A two-cell battery holder has to be fixed on the plywood back of a children's robot kit.

Datum: centre of the holder's underside, x along its length, mm.
- Holder: ABS, flat below, 58 × 32, 0.55 N with its cells.
- Back: bare plywood, at least 25 wide under the holder.
- Four frame tabs come up through the back. Two lie under the holder, at x 10.5 and 10.65 to each side of the centre line, in slots 2.7 wide. They are nominally flush but can stand slightly proud, as plywood varies.
- The holder must sit level and stay put while a child pulls cells out and works its switch.
- Fitted by the child, without tools or loose glue.
- Dry rooms. 20,000 a year, very cheap.

Screws would mean more parts and holes, so I use double-sided foam tape, die-cut to a pad 50 × 18 × 2.

The width comes from the frame tabs. The inner edges of their slots are 9.3 from the centre line, and the pad stops at 9, so it lies wholly on flat plywood. Its 2 mm thickness lifts the holder over any tab that stands proud, and the foam evens out small steps in the wood.

Along the holder it covers 50 of the 58, which resists the tipping pull when a cell is levered out at one end. It gives nearly 900 mm² of adhesive for a weight of 0.55 N, so handling is the real load. The corners are rounded to 2 so that they don't start to peel.

CAD program (FreeCAD, mm):

```python
"""Holder pad. The origin is the middle of its underside, on the plywood; the datum, on the holder's underside, lies at z = PAD_T."""

import FreeCAD as App
import Part
from FreeCAD import Vector

PAD_L, PAD_W, PAD_T, PAD_R = 50, 18, 2, 2  # foam tape under the holder

pad = Part.makeBox(PAD_L, PAD_W, PAD_T, Vector(-PAD_L / 2, -PAD_W / 2, 0))
corners = [e for e in pad.Edges if e.BoundBox.ZLength > PAD_T / 2]
pad = pad.makeFillet(PAD_R, corners)

result = pad
Part.show(result)
```
